- A vacuum valve's gate slides down and must stop level with its port. This button, under the gate, is what lands.
- Datum: the flat on the gate's lower rim, 34 mm thick, with an M12 × 1.75 threaded hole in its middle, 14 mm deep and closed at its end.
- The landing is a flat stainless steel pad, 5 mm below the datum when the gate is at the right height.
- After landing, the gate moves 4 mm forward onto its seat, and the button slides with it. The pad's front edge is then 13.1 mm ahead of the button's axis.
- Load when shut: about 4.2 kN straight down.
- Ten cycles a day for three years between services, with no oil or grease.
- Vacuum to 1e-8 mbar without trapped gas; bake at 150 °C.
- Fitters must be able to replace it from below.
- We expect to need 60 a year.

Steel sliding dry on stainless steel would gall, and grease is ruled out. PEEK slides dry, stands the bake and gives off little gas. The button is turned from bar in one piece with its thread, so no metal screw can reach the pad as it wears.

- **Head:** 5 mm high, which sets the gate's height. At 24 mm across it stays 1.1 mm inside the pad's front edge when the gate is shut.
- **Pressure:** the smallest bearing area is against the gate, around the threaded hole: 4,200 / 325 = 13 MPa. That is low, which matters because PEEK softens near 150 °C.
- **Thread:** M12, 12 mm long. A neck 9.4 mm in diameter and 3 mm long lets the thread run out, so the head seats flat.
- **Vent:** a 3 mm hole through the middle empties the space left at the end of the gate's hole. With the gate shut, the pad covers this hole and both spanner holes, and a plain underside would trap gas in them. So a groove 2 mm wide and 1 mm deep runs straight across the underside of the head, through all three holes and out at both sides. That leaves about 365 mm² on the pad, still more than the 325 mm² against the gate.
- **Spanner holes:** two more 3 mm holes, 17 mm apart, take a pin spanner from below. Flats for an ordinary spanner would cut into the bearing face.

The part in OpenSCAD (millimetres):

```openscad
// Stop button. It slides on the landing as the gate moves onto its seat; a pin spanner screws it in.

$fn = 96;

FLANGE_D = 510;
PORT_Z = FLANGE_D / 2;
EDGE = 0.5;  // broken edges
LEAD = 1.5;  // chamfer at the thread's end
BOTTOM_Z = PORT_Z - 235;
LANDING_H = 18;
FLOOR_Z = BOTTOM_Z + LANDING_H;
BLEED_D = 3;
BUTTON_D = 24;
BUTTON_THREAD = 12;
BUTTON_L = 12;
GATE_FLAT = 212;
BUTTON_NECK_D = 9.4;
BUTTON_NECK_L = 3;
BUTTON_PINS = 17;
GROOVE_W = 2;  // vents the three holes while the button stands on the pad
GROOVE_DEPTH = 1;
BUTTON_H = PORT_Z - GATE_FLAT - FLOOR_Z;
eps = 0.01;

module button() {
    difference() {
        // head, neck and thread
        rotate_extrude()
            polygon([
                [0, -BUTTON_H],
                [BUTTON_D / 2 - EDGE, -BUTTON_H],
                [BUTTON_D / 2, -BUTTON_H + EDGE],
                [BUTTON_D / 2, 0],
                [BUTTON_NECK_D / 2, 0],
                [BUTTON_NECK_D / 2, BUTTON_NECK_L],
                [BUTTON_THREAD / 2, BUTTON_NECK_L],
                [BUTTON_THREAD / 2, BUTTON_L - LEAD],
                [BUTTON_THREAD / 2 - LEAD, BUTTON_L],
                [0, BUTTON_L]
            ]);

        // bleed hole on the axis, spanner holes on both sides
        for (x = [-BUTTON_PINS / 2, 0, BUTTON_PINS / 2])
            translate([x, 0, -BUTTON_H - eps])
                cylinder(d = BLEED_D, h = BUTTON_H + BUTTON_L + 2 * eps);

        // vent groove across the underside, through all three holes
        translate([-BUTTON_D / 2 - eps, -GROOVE_W / 2, -BUTTON_H - eps])
            cube([BUTTON_D + 2 * eps, GROOVE_W, GROOVE_DEPTH + eps]);
    }
}

button();
```
